Hold down the inner ring of a thin wheel bearing, against side skids of about 300 N. Three equal pieces share a drive, 120° apart; we need 2,400 a year.

Radii in mm from the drive's axis, angles from the piece's middle. The ring's top face runs from 25.4 to 27.5 and lies level with the deck or up to 0.13 lower. A seal turns beyond 27.4. The deck has M3 threads at radius 23.1, at 0 and ±15°, which take 0.5 N m. From radius 21 out to the ring it is cut 0.2 lower.

Planet wheels 25 across turn 0.5 above the deck, centred at radius 17.1 and ±60°. A post reaches out to radius 18.85 at 0°. The next turning part is 5 above the deck.

The wheels run too low for anything to pass under them, so the piece stays in the sector between them, with 0.6 mm to spare.

It works as a lever. Three rounded heels, 6.5 mm wide, reach in to radius 19.85 and stand on the full-height deck. The outer edge, at radius 27, lies on the bearing ring and stops short of the seal. Each screw pulls about 0.5/(0.2 × 0.003) = 830 N. With the heels bearing near 20.4 and the ring near 26.3, somewhat over 1 kN reaches the ring, well above the skid load.

The plate bends over the lowered deck to follow a narrow ring, and must spring rather than take a set. So it is hard 301 strip, 1.5 mm thick, laser-cut flat with 3.3 mm holes and 0.8 mm corner radii, and tumbled.

The part in CadQuery (millimetres):

```python
"""Clamp segment."""

import math
import cadquery as cq

CLAMP_PCD, HEEL_D = 46.2, 6.5
SEGMENT_R, SEGMENT_T, SEGMENT_CORNER_R = 27, 1.5, 0.8
SEGMENT_ANGLES = (-15, 0, 15)
M3_CLEAR_D = 3.3


def polar(radius, angle):
    return radius * math.cos(math.radians(angle)), radius * math.sin(math.radians(angle))


def segment_outline():
    """A clamp segment's outline about the drive's axis, symmetric about x, with sharp corners."""
    pcr, heel_r = CLAMP_PCD / 2, HEEL_D / 2
    end = SEGMENT_ANGLES[-1]
    half_step = (SEGMENT_ANGLES[-1] - SEGMENT_ANGLES[-2]) / 2

    # Outer corner, and where the straight side runs into the heel
    corner_angle = end + math.degrees(math.asin(heel_r / SEGMENT_R))
    side_r = math.hypot(pcr, heel_r)
    side_angle = end + math.degrees(math.atan2(heel_r, pcr))

    # Cusp between neighbouring heels
    along, across = polar(pcr, half_step)
    cusp_r = along - math.sqrt(heel_r**2 - across**2)

    return (
        cq.Workplane("XY")
        .moveTo(*polar(SEGMENT_R, -corner_angle))
        .threePointArc((SEGMENT_R, 0), polar(SEGMENT_R, corner_angle))
        .lineTo(*polar(side_r, side_angle))
        .threePointArc(polar(pcr - heel_r, end), polar(cusp_r, half_step))
        .threePointArc((pcr - heel_r, 0), polar(cusp_r, -half_step))
        .threePointArc(polar(pcr - heel_r, -end), polar(side_r, -side_angle))
        .close()
    )


def is_corner(edge):
    """True for the cusps between the heels and the corners on the outer circle."""
    center = edge.Center()
    radius = math.hypot(center.x, center.y)
    return radius < CLAMP_PCD / 2 or abs(radius - SEGMENT_R) < 1e-4


result = (
    segment_outline()
    .extrude(SEGMENT_T)
    .edges("|Z")
    .filter(is_corner)
    .fillet(SEGMENT_CORNER_R)
    .faces(">Z")
    .workplane(origin=(0, 0, 0))
    .pushPoints([polar(CLAMP_PCD / 2, angle) for angle in SEGMENT_ANGLES])
    .hole(M3_CLEAR_D)
)
```
